The drive and control units of a 48 V cart are to be wired on the bench, on one carrier that then goes into the control box through its door opening of 527 × 196 mm. In the box it is screwed to four M6 standoffs, 10 mm high and 497 × 148 mm apart.

It carries, width by height, with screw spacing in brackets: two motor controllers 96 × 146 mm (80 × 130), a contactor 56 × 76 (62 high), a fuse holder 36 × 120 (104 high), two small ones 22 × 64 (52 high), a relay 24 × 122 (112 high) and a converter 140 × 46 (126 wide). All have 5 mm feet and M5 × 10 screws. A circuit board of 150 × 110 mm stands on six M3 standoffs, in three pairs: 100 mm apart at 70 mm either side of its middle, and 52 mm apart at the middle. Together they weigh about 4 kg. 60 a year.

The door opening limits the size. A plate of 517 × 168 mm passes with 5 mm at each end and 14 mm above and below, and still holds everything in one layer.

The units stand side by side: the board over the converter, then both controllers, the large fuse, the small fuses over the contactor, and the relay. The controllers, the tallest, fit within the 168 mm.

The plate is S235, 4.76 mm thick. An M5 × 10 screw has 5 mm left below a unit's foot, so the thread uses the full plate, nearly six turns. No nuts are needed behind, where only 10 mm is free.

It is laser-cut flat with 4 mm corners and four 6.6 mm holes for the standoffs. Twenty M5 threads are tapped, and six 4.2 mm holes are drilled for the board's clinched standoffs. Zinc plating protects it without filling the threads as paint would.

The model, in CadQuery:

```python
"""Mounting plate, drawn in the cart's coordinates: x runs toward the cart's rear, which is to the left as seen from the door, and y is the height above the floor.
The units and the board stand on the face z = 0; the face z = BACK_T lies against the box's standoffs."""

import cadquery as cq

TRAY_T = 4.76
CLEAR = {3: 3.4, 4: 4.5, 5: 5.5, 6: 6.6, 8: 9, 10: 11, 12: 13.5, 16: 17.5}  # clearance holes
SIDES = (-1, 1)  # both ways from a middle
BACK_Y = (-295, 222)
BACK_Z = (82, 250)
BACK_T = TRAY_T
BACK_SCREWS = [(y, z) for y in (BACK_Y[0] + 10, BACK_Y[1] - 10) for z in (BACK_Z[0] + 10, BACK_Z[1] - 10)]
BOARD_AT = (-199, 190)
BOARD_SPOTS = [(x, t * y) for x, y in ((-70, 50), (0, 26), (70, 50)) for t in SIDES]
CONTROLLER = ((96, 146, 62), (80, 130))
CONTROLLERS_AT = [(30, 166), (-70, 166)]  # for the cart's right and left motor
CONTACTOR, CONTACTOR_AT = ((56, 76, 70), (0, 62)), (150, 122)
FUSE, FUSE_AT = ((36, 120, 40), (0, 104)), (100, 166)  # holder for ANL links, whose studs are 61 apart
SMALL_FUSE, CONTROL_FUSE_AT, CHARGE_FUSE_AT = ((22, 64, 28), (0, 52)), (135, 204), (163, 204)
SAFETY_RELAY, SAFETY_RELAY_AT = ((24, 122, 110), (0, 112)), (193, 166)
CONVERTER, CONVERTER_AT = ((140, 46, 40), (126, 0)), (-199, 108)


def grid(middle, between):
    """Two or four spots round a middle."""
    return sorted({(middle[0] + s * between[0] / 2, middle[1] + t * between[1] / 2) for s in SIDES for t in SIDES})


STANDOFF_D = {3: 4.2, 6: 8.7}
UNITS = [*[(at, CONTROLLER) for at in CONTROLLERS_AT], (CONTACTOR_AT, CONTACTOR), (FUSE_AT, FUSE), (CONTROL_FUSE_AT, SMALL_FUSE), (CHARGE_FUSE_AT, SMALL_FUSE),
         (SAFETY_RELAY_AT, SAFETY_RELAY), (CONVERTER_AT, CONVERTER)]
UNIT_SCREWS = [spot for at, unit in UNITS for spot in grid(at, unit[1])]
BOARD_SCREWS = [(BOARD_AT[0] - x, BOARD_AT[1] + y) for x, y in BOARD_SPOTS]

plate = (
    cq.Workplane("XY")
    .moveTo(sum(BACK_Y) / 2, sum(BACK_Z) / 2)
    .rect(BACK_Y[1] - BACK_Y[0], BACK_Z[1] - BACK_Z[0])
    .extrude(BACK_T)
    .edges("|Z")
    .fillet(4)
    .faces(">Z")
    .workplane(origin=(0, 0, 0))
    .pushPoints(BACK_SCREWS)
    .hole(CLEAR[6])
    .pushPoints(UNIT_SCREWS)
    .hole(5)
    .pushPoints(BOARD_SCREWS)
    .hole(STANDOFF_D[3])
)

result = plate
```
